The front half of a power wheelchair hangs on two 20 mm steel cross bars, which slide out of open jaws in the rear half when the chair is taken apart. At both ends of each bar, this part fills the gap between front frame and jaw.

Distances are from the chair's middle, along the bar:
- The jaw's outer face is at 64 mm.
- The front frame's plate begins at 73 mm.
- The front half must stay centred within 1 mm, yet slide in by hand.
- A kerb shock puts up to 13.8 kN across the bar at the jaw. The part should stiffen the bar in the gap.
- A plastic cover ends 15 mm above the bar's axis.

80 pieces a year; the joint gets wet and dirty.

A plain ring does both jobs. It is cut from S355 tube, 25 mm outside with a 2.5 mm wall, and sawn to length. A 20 mm bore would have no play on the 20 mm bar, and drawn tube can come 0.1 mm under size, so it might not go on: the bore is reamed to 20.1 mm.

It is 8.5 mm long and sits against the frame's plate, from 73 down to 64.5 mm. That leaves 0.5 mm to the jaw on each side of the chair: enough to slide together by hand, and within the 1 mm allowed. Without it the front half could wander 9 mm either way.

Welded to the bar, it raises the section's stiffness in the gap by (25/20)⁴ = 2.4. It does nothing for the bar between the jaws, which must bear its own bending.

The end by the jaw has no room for a weld that stands proud: a bead of 2 mm would overfill the 0.5 mm gap by 1.5 mm, and the front half would not slide in. So the bore has a 1.5 mm chamfer at that end, which is filled with weld and ground flush. The other end is welded to the frame's plate from outside, with a fillet of 2 mm at most, which stays 0.5 mm below the cover.

The outer radius of 12.5 mm stays 2.5 mm below the cover. The collar is coated together with the frame.

CAD program (CadQuery, mm):

```python
"""Bar collar."""

import cadquery as cq

CHEEK_Y, CHEEK_T, JAW_T = 51, 5, 8  # side plates, and the doublers on their jaws
CHEEK_OUT = CHEEK_Y + CHEEK_T
JAW_OUT = CHEEK_OUT + JAW_T
BAR_D = 20
COLLAR_WALL = 2.5  # of the tube, before its bore is reamed
COLLAR_PLAY = 0.1  # on the bar
WELD_CHAMFER = 1.5  # by the jaw; filled with weld and ground flush
RAIL_D = 28
RAIL_Y = 93
GUSSET_T = 6
GUSSET_Y = RAIL_Y - RAIL_D / 2 - GUSSET_T


def make_bar_collar():
    """Stiffens a bar between gusset and jaw, and centres the front base."""
    z0 = JAW_OUT + 0.5
    return (
        cq.Workplane("XY")
        .workplane(offset=z0)
        .circle(BAR_D / 2 + COLLAR_WALL)
        .circle((BAR_D + COLLAR_PLAY) / 2)
        .extrude(GUSSET_Y - z0)
        .faces("<Z")
        .edges(cq.selectors.RadiusNthSelector(0))
        .chamfer(WELD_CHAMFER)
    )


result = make_bar_collar()
```
